- Sliding insulating tray that lines a 208-lead chip up with its contacts and sinks with them. Datum: board z = 0, chip centre on z; mm.
- Chip: body 28 square, 30.6 over toes, 52 leads a side, 0.5 pitch, 0.2 wide.
- Contacts: 0.2 thick, tips at 14.9 to 15.6 from centre, z 8.3; arms bend back at 20.95.
- Base: four bays, ±14.37 wide at z 5.3, with pegs from 22.4 out. Between the bays, corner steps at z 5.35, walled at ±17.12, stop the seat 1.15 down. Catches on the diagonals at radius 12.37, underside z 2.3. Four 3.2 springs at 9.5 from centre push up, ending at z 7.
- Pad: arms 25.8 wide must be centred. It pushes the seat at x ±4, y ±15.95 to ±18.5, by faces 1.1 above those on the feet.
- Air from below; -55 to 170 °C.
- Ribs 0.2 thick fill only 0.75 from a wall; details hold 0.02.
- 10,000 a year.

The job is alignment: a lead and a contact, both 0.2 mm wide, must share one slot. The seat is moulded in PPS-GF40, which keeps its size in heat and damp.

Slots are 0.3 mm wide and flare to 0.44 mm below, so they catch the contacts. The ribs between them are 0.2 mm thick and cannot run the arm's full length. Teeth 0.75 mm long guide each arm near its tip and at its bend instead. The wings slide in the base's bays with 0.05 mm on each side.

Four corner posts steer the chip by its end leads, with 0.1 mm to spare. Their faces lean back 7°, then 40° near the top, and they centre the pad as well.

Two bridges, tops at z = 9.55, take the pad's push, so seat and feet sink together.

Four snap legs, 0.84 mm thick and 5.3 mm long, bend 0.31 mm on the way in: 1.5 x 0.84 x 0.31 / 5.3² = 1.4% strain, once only. A 10 mm window lets air through.

The model, in build123d:

```python
"""Seat."""

from contextlib import contextmanager
from math import copysign, radians, tan
from build123d import *

DRAFT, SHUT_OFF = 0.6, 3
LEAN = tan(radians(DRAFT))
LEADS = 52
PITCH = 0.5
ROWS = {"Inner": 15.5, "Outer": 20.5, "Middle": 18}
TIP_Z = 8.3
BASE_H = 8
BANK_HALF = 14.4
WINDOW_HALF = 5
DIAMOND_X = (11.6, 14.5)
DIAMOND_W = 4
RIM_Z, SEAT_Z, WING_Z, DECK_Z = 5.3, 6.5, 7.85, 8.4
SEAT_PLAY = 0.05
WING_END, WING_HALF = 22.2, BANK_HALF - (BASE_H - RIM_Z) * LEAN - SEAT_PLAY  # wings and banks are held to 0.02, like the pitch
WING_LEAD = 0.25  # the wings enter the banks before the teeth meet the contacts
COMB_X, COMB_SLOT = (14.45, 21.1), 0.3
TOOTH = 0.75  # a rib fills only this far from a wall, so teeth hold each arm at its tip and at its bend
COMB_MOUTH, COMB_LEAD = 0.44, 0.4  # width and height of each slot's flare below, for its contact; a lower one above takes the chip's lead
RAIL_X, RAIL_H, RAIL_FLARE = (14, 14.35), 0.7, 6
POST_X, POST_H, POST_TAPER = (12.95, 17), 3.1, 8
GUIDES = [(0, 7), (1.8, 40)]  # (height, degrees): the posts centre the pad before its lips pass the leads' shoulders
BRIDGE_Y, BRIDGE_W, BRIDGE_Z = (15.95, 18.6), 8, (8.2, 9.55)
TIE_W, TIE_Z = 1.2, 9  # ties carry and feed the bridges in place of full-length ribs
SLIT_X, SLIT_W = 11.65, 3.2
LEG_X, LEG_W, LEG_ROOT_Z, LEG_R = (12.8, 13.6), 2.8, 7.6, 0.3
BARB_X, BARB_LEAD, BARB_Z = 11.78, (0.45, 0.8), (1.4, 2.3)
SEAT_LABEL, SEAT_GATES = (-4, 4, -11.2, -8.5), [(-7, 0), (7, 0)]
SEAT_SPRING_AT, SEAT_SPRING_Z = 9.5, (2.3, 7)
SEAT_SPRING = {"wire": 0.3, "outer": 3.2, "active_coils": 6, "free_length": 5.8}
LABEL_DEPTH = 0.3
GATE_D = 2.4
GATE_DEPTH = 0.6
PIP_D, PIP_H = 1.4, 0.55  # the seat is fed at its four posts, not through these pips
SPRING_PLAY = 0.4


def outline(*corners):
    Polygon(*corners, align=None)


def patch(x0, x1, y0, y1, mode=Mode.ADD):
    with Locations(((x0 + x1) / 2, (y0 + y1) / 2)):
        Rectangle(abs(x1 - x0), abs(y1 - y0), mode=mode)


def square(half, mode=Mode.ADD):
    Rectangle(2 * half, 2 * half, mode=mode)


def cross(end, half, mode=Mode.ADD):
    Rectangle(2 * end, 2 * half, mode=mode)
    Rectangle(2 * half, 2 * end, mode=mode)


def four_ways():
    mirror(about=Plane.XZ)
    mirror(about=Plane.YZ)


@contextmanager
def boss(z0, z1, taper=0, mode=Mode.ADD):
    """Sketches at z0 and extrudes to z1; the walls lean in by taper."""
    with BuildPart() as prism:
        with BuildSketch(Plane.XY.offset(z0)) as sketch:
            yield sketch
        extrude(amount=z1 - z0)
    for solid in prism.solids() if taper else [prism.part]:
        walls = solid.faces().filter_by(Axis.Z, reverse=True)
        add(solid.draft(walls, Plane.XY.offset(z0), copysign(1, z1 - z0) * taper) if taper else solid, mode=mode)


def pocket(z0, z1, taper=0):
    return boss(z0, z1, taper, Mode.SUBTRACT)


def contact_places(row=None):
    """The three tail rows take turns along each side."""
    return [Rot(Z=90 * side) * Pos(Y=(i - (LEADS - 1) / 2) * PITCH)
            for side in range(4) for i in range(LEADS) if row in (None, list(ROWS)[i % 3])]


def comb(span, *widths):
    """Cuts a slot over span for each contact; its section is given as (width, z) from the bottom up."""
    with BuildPart() as blade:
        with BuildSketch(Plane.YZ.offset(span[0])):
            outline(*[(w / 2, z) for w, z in widths], *[(-w / 2, z) for w, z in widths[::-1]])
        extrude(amount=span[1] - span[0])
    add([place * blade.part for place in contact_places()], mode=Mode.SUBTRACT)


def gate_dimples(spots, face, floor, d):
    with pocket(face, floor), Locations(*spots):
        Circle(d / 2)
    with boss(floor, floor + copysign(PIP_H, face - floor)), Locations(*spots):
        Circle(PIP_D / 2)


def bridges():
    """Two blocks over the contacts, each carried by ribs from the deck and by two ties from the rim."""
    half, middle = (BRIDGE_W + PITCH - COMB_SLOT) / 2, sum(BRIDGE_Y) / 2
    with BuildPart() as blocks:
        with BuildSketch(Plane.YZ):
            with Locations((middle, DECK_Z)):
                Trapezoid(BRIDGE_Y[1] - BRIDGE_Y[0], BRIDGE_Z[1] - DECK_Z, 90 - SHUT_OFF, align=(Align.CENTER, Align.MIN))
            patch(COMB_X[0], BRIDGE_Y[1], BRIDGE_Z[0] - TOOTH, DECK_Z)
            mirror(about=Plane.YZ)
        extrude(amount=half, both=True)
        for y, z in ((middle, BRIDGE_Z[0]), (COMB_X[1] - TOOTH, WING_Z)):
            with boss(z, TIE_Z):
                patch(half - TIE_W, half, y, WING_END)
                four_ways()
    return blocks.part


def barb_slits():
    with BuildPart() as slits:
        with boss(DECK_Z, BARB_Z[1], SHUT_OFF), PolarLocations(0, 4, 45):
            patch(SLIT_X, LEG_X[0], -SLIT_W / 2, SLIT_W / 2)
    return slits.part


with BuildPart() as seat:
    # deck with four comb wings, corner guides for the chip's end leads, and rails inside the leads
    with boss(RIM_Z, WING_Z):
        cross(WING_END, WING_HALF)
    chamfer(seat.edges().group_by(Axis.Z)[0], WING_LEAD)
    with pocket(RIM_Z, WING_Z):
        cross(COMB_X[1] - TOOTH, LEADS * PITCH / 2)
        square(COMB_X[0] + TOOTH)
    with boss(SEAT_Z, DECK_Z):
        patch(*POST_X, *POST_X)
        four_ways()
        square(COMB_X[0] + TOOTH)
    with boss(DECK_Z, DECK_Z + POST_H, POST_TAPER):
        square(POST_X[1])
    for height, slope in GUIDES:
        with pocket(DECK_Z + height, DECK_Z + POST_H, -slope):
            cross(WING_END, POST_X[0])
    with boss(DECK_Z, DECK_Z + RAIL_H):
        square(RAIL_X[1])
    with pocket(DECK_Z, DECK_Z + POST_H, -RAIL_FLARE):
        square(RAIL_X[0])
    # four snap legs, each barb under a slit
    with pocket(SEAT_Z, LEG_ROOT_Z), PolarLocations(0, 4, 45):
        patch(*DIAMOND_X, -DIAMOND_W / 2, DIAMOND_W / 2)
    with boss(LEG_ROOT_Z, BARB_Z[0], SHUT_OFF), PolarLocations(0, 4, 45):
        patch(BARB_X, LEG_X[1], -LEG_W / 2, LEG_W / 2)
    for tip in seat.faces().group_by(Axis.Z)[0]:
        chamfer(tip.edges().sort_by(lambda edge: edge.center().length)[0], *BARB_LEAD, reference=tip)
    for roof in seat.faces().filter_by(Axis.Z).filter_by_position(Axis.Z, LEG_ROOT_Z - 0.1, LEG_ROOT_Z + 0.1):
        fillet(roof.inner_wires()[0].edges().sort_by(lambda edge: edge.center().length)[1:], LEG_R)
    add(barb_slits(), mode=Mode.SUBTRACT)
    with pocket(DECK_Z, SEAT_Z):
        square(WINDOW_HALF)
    with pocket(SEAT_Z, SEAT_SPRING_Z[1]), PolarLocations(SEAT_SPRING_AT, 4):
        Circle((SEAT_SPRING["outer"] + SPRING_PLAY) / 2)
    with pocket(DECK_Z, DECK_Z - LABEL_DEPTH):
        patch(*SEAT_LABEL)
    gate_dimples(SEAT_GATES, DECK_Z, DECK_Z - GATE_DEPTH, GATE_D)
    # the pad lowers the seat by its bridges just as far as the tips, so that each lead stays in its contact's slot
    add(bridges())
    for span, z in (((COMB_X[0], BRIDGE_Y[1]), SEAT_Z), ((BRIDGE_Y[1], COMB_X[1]), RIM_Z)):
        comb(span, (COMB_MOUTH, z), (COMB_SLOT, z + COMB_LEAD), (COMB_SLOT, BRIDGE_Z[0]))
    comb((COMB_X[0], BRIDGE_Y[0]), (COMB_SLOT, BRIDGE_Z[0]), (COMB_SLOT, TIP_Z), (2 * POST_X[0] - (LEADS - 1) * PITCH, DECK_Z))

result = seat.part
```
